- Job: the main lengthwise member in the welded rear arm of a bomb disposal robot. One runs on each side, from the shoulder pivot to the elbow pivot.
- Datum: shoulder axis; distances along the member, in mm. Both pivot axes cross its centreline.
- Shoulder: a steel sleeve, 35 outside, crosses at 0, where the member's end meets it.
- Elbow: a 20 mm pin crosses at 650. Steel cheek plates stand on both sides of the member with 25 between them, and they locate the pin.
- Above it, a 25 mm square post stands at 387.5. A brace runs from the post down to the member near 630; its axis is 41 above the member's at the post.
- Load at the elbow: 7.6 kN forward and 2.8 kN downward on each member.
- Outdoors, in rain and grit.
- 50 a year.

Cheeks 25 mm apart and a 25 mm post call for a 25 mm square tube. Its flat sides take both without packing, and plates weld straight onto it. S355 with a 2 mm wall gives about 180 mm² of section.

The downward load bends the arm at the post: 2.8 kN x 250 mm = 0.7 kN·m. Chord and brace share it as a couple 41 mm apart, so the chord is pressed with 17 kN, or 94 MPa. The forward pull eases that.

The tube is sawn to 659 mm. Its rear end, 13 mm from the axis, is coped to the sleeve's 35 mm diameter, so the weld has no wide gap to fill.

At the elbow the hole is 20.5 mm, half a millimetre over the pin. The cheeks carry and locate the pin, and the thin tube wall needs no precise bore. The end runs 22 mm past the pin.

A cap closes that end: S355 plate, 23 mm square and 2 mm thick, welded all round. It brings the part to 661 mm. The arm slopes up to the elbow by at least 7°, and the weld to the sleeve shuts the low end, so in an open tube rain and grit would gather there and rust the 2 mm wall from inside. The cheeks and the pin cover the 20.5 mm holes.

The cap is 2 mm smaller than the tube, which leaves a 1 mm ledge all round for the weld. It goes on before the cheeks, while the pin's holes still let the hot air out, and the weld is ground flush with the tube's sides so that the cheeks lie flat.

The part in build123d (millimetres):

```python
"""Lower chord."""

from build123d import *

X = Vector(1, 0, 0)
Z = Vector(0, 0, 1)
BACK_LENGTH = 650
PIVOT_D = 20
SLEEVE = (35, 5)
CHORD = 25
CHORD_WALL = 2
CHORD_END = 672
CHORD_CAP = (23, 2)  # side and thickness


def aim(at, along, across=None):
    """The place at a point whose z runs along a direction, and whose x runs across."""
    return Location(Plane(origin=at, z_dir=along, x_dir=across))


def boss(diameter, length, *starts, along=Z, mode=Mode.ADD):
    with Locations(*[aim(start, along) for start in starts or [(0, 0, 0)]]):
        Cylinder(diameter / 2, length, align=(Align.CENTER, Align.CENTER, Align.MIN), mode=mode)


def drill(diameter, *starts, along=Z, depth=None):
    """Holes right through, or flat-bottomed ones of a depth."""
    back = 0 if depth else 1000
    boss(diameter, depth or 2000, *[Vector(start) - along * back for start in starts or [(0, 0, 0)]], along=along, mode=Mode.SUBTRACT)


def square_tube(side, wall, z0, z1):
    with BuildSketch(Plane.XY.offset(z0)) as section:
        RectangleRounded(side, side, wall)
        Rectangle(side - 2 * wall, side - 2 * wall, mode=Mode.SUBTRACT)
    extrude(section.sketch, z1 - z0)


with BuildPart() as chord:
    square_tube(CHORD, CHORD_WALL, 13, CHORD_END)
    drill(SLEEVE[0], along=X)
    drill(PIVOT_D + 0.5, (0, 0, BACK_LENGTH), along=X)
    with Locations((0, 0, CHORD_END)):  # cap, welded all round and ground flush with the tube's sides
        Box(CHORD_CAP[0], CHORD_CAP[0], CHORD_CAP[1], align=(Align.CENTER, Align.CENTER, Align.MIN))

result = chord.part
```
